A load cell held by one M5 screw at each end can swing about those screws. Design the piece that prevents it; one goes at each end, so two a year.

Datum: the M5 screw's axis, x towards the cell's middle. The cell is a bar 12.7 mm wide and high, and ends at x −7.6. Its thin bending section starts at x 11.7 and must stay untouched. The neighbouring plate, against the face where the M5 screw enters, is 54 mm wide and has M3 holes at x 0, y ±22.5. Your piece lies against it, beside the bar.

Allow 1 N m about the screw. At one end the piece is slid on along x after the bar is in place. Keep within x −20 to 11. Indoors, with an occasional drip.

The bar needs a cheek on each side, close enough that it cannot turn. A flat fork does that, laser-cut from 3 mm acrylic and held by the two M3 screws.

Its slot is 12.9 mm wide, so the bar has 0.2 mm of play. It opens towards the cell's middle, and its mouth is chamfered by 0.6 mm so that the fork slides on easily. The slot's floor lies 0.5 mm behind the bar's end and has rounded corners.

The cheeks reach to x 7.6. Behind the chamfer they guide 14.65 mm of the bar, and they stop 4 mm short of the bending section. A turn of 1 N m then presses on them with about 1,000 / 14.65 = 68 N at each contact.

Behind the slot a strip of 4.4 mm joins the cheeks, which makes the fork 20 mm deep. It is 54 mm across, like its neighbour.

CAD program (build123d, mm):

```python
"""Scale fork."""

from build123d import *

T = 3
RELIEF = 0.5  # radius in the corners of slots
LEAD_IN = 0.6  # at the tips of tabs and forks
M3_HOLE = 3.4
BAR_L, BAR_W, BAR_HOLES = 55.25, 12.7, 40  # 5 kg micro load cell
BAR_SEAT = BAR_L - BAR_HOLES
SEAT_BACK, FORK_PLAY = 12.5, 0.2  # pads and forks at the load cell's ends
PLATFORM_L = 54
PLATFORM_BOLTS = 45


def bar_seat():
    """Lies across one end of the load cell, about its screw, and leaves the middle free to bend."""
    with BuildSketch(mode=Mode.PRIVATE) as seat:
        with Locations((BAR_SEAT / 2, 0)):
            RectangleRounded(SEAT_BACK + BAR_SEAT / 2, PLATFORM_L, 3, align=(Align.MAX, Align.CENTER))
        with GridLocations(0, PLATFORM_BOLTS, 1, 2):
            Circle(M3_HOLE / 2, mode=Mode.SUBTRACT)
    return seat.sketch


with BuildPart() as fork:
    with BuildSketch():  # its cheeks keep the load cell from turning about its screw
        add(bar_seat())
        with Locations((-BAR_SEAT / 2 - RELIEF, 0)):
            RectangleRounded(BAR_L, BAR_W + FORK_PLAY, RELIEF, align=(Align.MIN, Align.CENTER), mode=Mode.SUBTRACT)
    extrude(amount=T)
    chamfer(fork.edges().filter_by(Axis.Z).group_by(Axis.X)[-1].filter_by_position(Axis.Y, -BAR_W, BAR_W), LEAD_IN)

result = fork.part
```
